Opposite its tilt motor, the camera cradle turns on an 8 mm shaft in two small bearings. Design the block that holds one bearing; two blocks face each other, 400 a year in all.

The blocks stand between two flat plates whose inner faces are 25 mm apart, with the shaft midway. For each block both plates have 3.4 mm holes 13 mm either side of the shaft, and M3 × 8 screws come through the 2 mm sheet. The two rows of holes are 26 mm apart along the shaft.

Bearings are 8 × 16 × 5 mm, and their outer faces lie 32 mm apart. A nut on the shaft squeezes the inner rings against a sleeve between them, 10.5 mm in outside diameter. The outer rings must not be able to move toward each other. The nearer bearing takes about 20 N at 2 g. No play can be allowed, since it would show in the picture.

Play is the enemy here, not the 20 N. I mill the block from 6061-T6 and press the bearing in: the seat is 15.985 mm for a 16 mm ring, with a 0.3 mm chamfer to start it.

The rows of screws are 26 mm apart and the bearings' outer faces 32 mm, so a block 6 mm thick, centred on its screws, ends flush with its bearing. The seat is 5 mm deep from the outer face. The last 1 mm narrows to 14 mm and forms a lip, which stops the outer ring from moving inward and touches nothing that turns.

The press fit takes away the play round the ring, but not all of the play inside the bearing. So tighten the shaft's nut first, then push the two blocks apart by hand while their screws are tightened. The lips then press the outer rings outward against the balls, and the 3.4 mm holes leave each block 0.2 mm to move.

Height is 25 mm, to fit between the plates, and width 32 mm. Each end has two M3 threads, 8 mm deep, joined by 2.5 mm pilots. They leave 3.75 mm of metal beside the bearing, enough to keep its seat round when the screws are tightened.

The model, in build123d:

```python
"""Idler block."""

from build123d import *

M3_PILOT = 2.5
M3_DEPTH = 8  # of each thread
LEAD_IN = 0.3
CLAMP_PITCH = 26  # between the two screws
CLAMP_H = 25  # between the two plates
CLAMP_T = 6
CLAMP_W = CLAMP_PITCH + CLAMP_T
CLAMP_SCREWS = (-CLAMP_PITCH / 2, CLAMP_PITCH / 2)
IDLER_BEARING = (8, 16, 5)  # 688
IDLER_SEAT = IDLER_BEARING[1] - 0.015  # a light press fit
IDLER_LIP_D = 14
DOWN = (Align.CENTER, Align.CENTER, Align.MAX)


def frame_block(bore):
    """Stands between the two plates: the bore along z, the screws along y."""
    with BuildPart() as block:
        with BuildSketch():
            RectangleRounded(CLAMP_W, CLAMP_H, 1)
            Circle(bore / 2, mode=Mode.SUBTRACT)
        extrude(amount=CLAMP_T / 2, both=True)
        with Locations(*[(x, 0) for x in CLAMP_SCREWS]):
            Cylinder(M3_PILOT / 2, CLAMP_H, rotation=(90, 0, 0), mode=Mode.SUBTRACT)
            with Locations((0, CLAMP_H / 2), (0, -CLAMP_H / 2)):
                Cylinder(1.5, 2 * M3_DEPTH, rotation=(90, 0, 0), mode=Mode.SUBTRACT)
    return block.part


with BuildPart() as block:
    add(frame_block(IDLER_LIP_D))
    with Locations((0, 0, CLAMP_T / 2)):
        Cylinder(IDLER_SEAT / 2, IDLER_BEARING[2], align=DOWN, mode=Mode.SUBTRACT)
    chamfer(block.edges().filter_by(GeomType.CIRCLE).group_by(Axis.Z)[-1].sort_by(SortBy.RADIUS)[-1], LEAD_IN)

result = block.part
```
